- This part holds a hub motor's stator, and a parking brake, on a wheel's fixed axle.
- Datum: the motor's middle plane, positive outward.
- Stator: steel, bore 132 mm, from -11 to +11 mm, with a keyway 4 mm wide and 2 mm deep. Its coils start at 71 mm radius.
- Axle: flange of 48 mm with its face at +10 mm, six M5 threads on an 18.5 mm radius, and a 25 mm neck beyond.
- Brake: 110 mm across, bore 64 mm, three M4 threads on a 47 mm radius, mounted on the outer side. Its disc lies 13.1 to 16.4 mm beyond its seat and must ride on a hexagon that spans +23 to +31.5 mm.
- The brake's lead must reach the inner side.
- Torque: 30 N m from the motor, 12 N m from the brake.
- Temperature: from -10 °C to a hot motor.
- 12 a year.

Stator, axle and brake all have to run true to each other, so one turned piece of 6061 carries the three seats. It is a drum with a 4 mm web. The web bolts to the axle's flange and puts the brake's seat at +14 mm, which places the disc at 27.1 to 30.4 mm, fully on its hexagon.

The drum is 0.08 mm larger than the stator's bore and is pressed in against a lip. Aluminium shrinks more than steel: from 20 to -10 °C the fit loses 12e-6 x 30 x 132 = 0.05 mm. A 4 mm pin in the keyway therefore holds the stator if the grip fades. The lip's radius of 68.5 mm clears the coils by 2.5 mm.

A recess 1.5 mm deep centres the brake. Six 32 mm holes in the web let its lead through and save about 50 g. The brake's screws pass through the spokes between them.

The model, in CadQuery:

```python
"""Stator carrier."""

import math
import cadquery as cq

CLEAR = {3: 3.4, 4: 4.5, 5: 5.5, 6: 6.6}  # ISO 273, medium
LEAD = 0.5  # lead-in chamfers
STACK = 22
PIN_D = 4
STATOR_PIN_L = 8
KEY_ANGLE = 180
STATOR_BORE_R = 66
DRUM_IN_R, DRUM_LIP_R, CARRIER_Z, CARRIER_T, CARRIER_TIGHT = 62.5, 68.5, 10, 4, 0.08
CARRIER_HOLES, CARRIER_HOLE_R, CARRIER_HOLE_D = 6, 43, 32
BRAKE_D = 110
BRAKE_RECESS = 1.5
BRAKE_PCR = 47
BRAKE_SCREWS = 3
BRAKE_START = 30
AXLE_NECK_D = 25
AXLE_PCR = 18.5
AXLE_SCREWS = 6


def polar(radius, angle):
    return radius * math.cos(math.radians(angle)), radius * math.sin(math.radians(angle))


def circle_of(radius, count, start=0):
    return [polar(radius, start + k * 360 / count) for k in range(count)]


def radial(angle, radius, z):
    """A place on a cylinder about z, looking outward."""
    return cq.Plane(origin=(*polar(radius, angle), z), xDir=(0, 0, 1), normal=(*polar(1, angle), 0))


def carrier_outline():
    seat, back, recess = STATOR_BORE_R + CARRIER_TIGHT / 2, CARRIER_Z + CARRIER_T, BRAKE_D / 2 + 0.05
    top = back + BRAKE_RECESS
    return [(DRUM_IN_R, -STACK / 2), (seat - LEAD, -STACK / 2), (seat, 1 - STACK / 2), (seat, STACK / 2), (DRUM_LIP_R, STACK / 2), (DRUM_LIP_R, top),
            (recess + LEAD, top), (recess, top - LEAD), (recess, back), (AXLE_NECK_D / 2, back), (AXLE_NECK_D / 2, CARRIER_Z + LEAD), (AXLE_NECK_D / 2 + LEAD, CARRIER_Z),
            (DRUM_IN_R - 2, CARRIER_Z), (DRUM_IN_R, CARRIER_Z - 2)]


BRAKE_HOLES = circle_of(BRAKE_PCR, BRAKE_SCREWS, BRAKE_START)

carrier = (
    cq.Workplane("XZ")
    .polyline(carrier_outline()).close()
    .revolve(360, (0, 0, 0), (0, 1, 0))
    .copyWorkplane(cq.Workplane("XY", origin=(0, 0, CARRIER_Z + CARRIER_T + BRAKE_RECESS)))
    .pushPoints(circle_of(CARRIER_HOLE_R, CARRIER_HOLES)).hole(CARRIER_HOLE_D)
    .pushPoints(circle_of(AXLE_PCR, AXLE_SCREWS)).hole(CLEAR[5])
    .pushPoints(BRAKE_HOLES).hole(CLEAR[4])
)
key_hole = cq.Workplane(radial(KEY_ANGLE, STATOR_BORE_R + 1, 0)).circle(PIN_D / 2).extrude(-STATOR_PIN_L)

result = carrier.cut(key_hole)
```
